A drone motor's outer rotor needs a cap that joins its magnet ring to the shaft and drives the propeller with up to 1.27 N m. Heights count from the shaft's collar, on which it rests. The shaft's seat above it is 6.03 mm in diameter and 6 long. The steel ring is 42 mm outside with a 39 mm bore and ends at 4 mm; inside it sit 14 magnets, each a 20° arc, whose tops lie at 1.5 mm and must be evenly spaced. Fixed coils reach 3.5 mm up, from about 10 to 16 mm radius; their iron core, 36 mm across, reaches 1.5 mm up. A glass-filled nylon propeller hub, 15 mm across, is clamped on top by an M6 nut. It spins at up to 13,300 rpm, and the coils need cooling air. 2,000 a year.

At 13,300 rpm the ring must run true to the shaft, so bore, spigot and top face are turned. I take 7075-T6 to keep the spinning mass low.

A spigot of 39.08 mm presses into the ring's bore, and a shoulder lands on its end. The spigot's lower part is cut into teeth with 14 gaps of 6.9 mm, which take the magnets' tops and space them without a jig.

The cap's underside is at 4 mm, 0.5 above the coils. A hub 12 mm across reaches down to the collar inside the ring of coils, so the bore is 6.5 mm long and covers the shaft's seat.

Six openings between 10 and 17.5 mm radius let air through and leave spokes 4.5 mm wide. Their corners are rounded by 2.1.

On the flat top, 12 radial grooves, 0.3 mm deep, bite the propeller's hub when the nut is tightened, so the torque doesn't have to pass through the shaft.

The model, in build123d:

```python
"""Rotor bell. The shaft's collar, from which the brief counts heights, is at z = 24 (HUB_Z)."""

from build123d import *

TUBE_TOP = 23
BEARING_BORE = 6
STATOR_Z = 8.5
STATOR_H = 17
POLES = 14
BELL_D = 42
RING_T = 1.5
CAP_Z = 28
RIM_Z = 29.5
BELL_TOP = 30.5
BELL_FLAT_D = 18
SPIGOT_T = 1
BELL_HUB_D = 12
RING_PRESS = 0.08
MAGNET_SEAT_W = 6.9
SERRATIONS, SERRATION_FROM, SERRATION_TO, SERRATION_W, SERRATION_DEPTH = 12, 4.2, 7.8, 1, 0.3  # they bite the propeller's hub
BELL_VENTS, BELL_VENT_FROM, BELL_VENT_TO, SPOKE_W, BELL_VENT_R = 6, 10, 17.5, 4.5, 2.1
COLLAR_T = 1


def turned(profile):
    """Revolves (r, z) points about z into the part that is being built."""
    return revolve(Plane.XZ * Face(Wire.make_polygon(profile)), Axis.Z)


RING_BORE = BELL_D - 2 * RING_T
MAGNET_TOP = STATOR_Z + STATOR_H
HUB_Z = TUBE_TOP + COLLAR_T


def bell_vents():
    with BuildSketch() as vents:
        Circle(BELL_VENT_TO)
        Circle(BELL_VENT_FROM, mode=Mode.SUBTRACT)
        with PolarLocations(BELL_D / 4, BELL_VENTS):
            Rectangle(BELL_D / 2, SPOKE_W, mode=Mode.SUBTRACT)
        fillet(vents.vertices(), BELL_VENT_R)
    return vents.sketch


spigot, hub, vents = (RING_BORE + RING_PRESS) / 2, BELL_HUB_D / 2, bell_vents()
with BuildPart() as bell:
    turned([(BEARING_BORE / 2 + 0.3, HUB_Z), (hub, HUB_Z), (hub, CAP_Z), (spigot - SPIGOT_T, CAP_Z), (spigot - SPIGOT_T, HUB_Z), (spigot - 0.3, HUB_Z), (spigot, HUB_Z + 0.3), (spigot, CAP_Z),
            (BELL_D / 2, CAP_Z), (BELL_D / 2, RIM_Z - 0.5), (BELL_D / 2 - 0.5, RIM_Z), (BELL_FLAT_D / 2, BELL_TOP), (BEARING_BORE / 2, BELL_TOP), (BEARING_BORE / 2, HUB_Z + 0.3)])
    extrude(vents, BELL_TOP, mode=Mode.SUBTRACT)
    with BuildSketch(Plane.XY.offset(HUB_Z)):  # a seat for each magnet
        with PolarLocations(spigot - SPIGOT_T / 2, POLES):
            Rectangle(3 * SPIGOT_T, MAGNET_SEAT_W)
    extrude(amount=MAGNET_TOP - HUB_Z, mode=Mode.SUBTRACT)
    with BuildSketch(Plane.XY.offset(BELL_TOP)):
        with PolarLocations((SERRATION_FROM + SERRATION_TO) / 2, SERRATIONS):
            SlotCenterToCenter(SERRATION_TO - SERRATION_FROM, SERRATION_W)
    extrude(amount=-SERRATION_DEPTH, mode=Mode.SUBTRACT)

result = bell.part
```
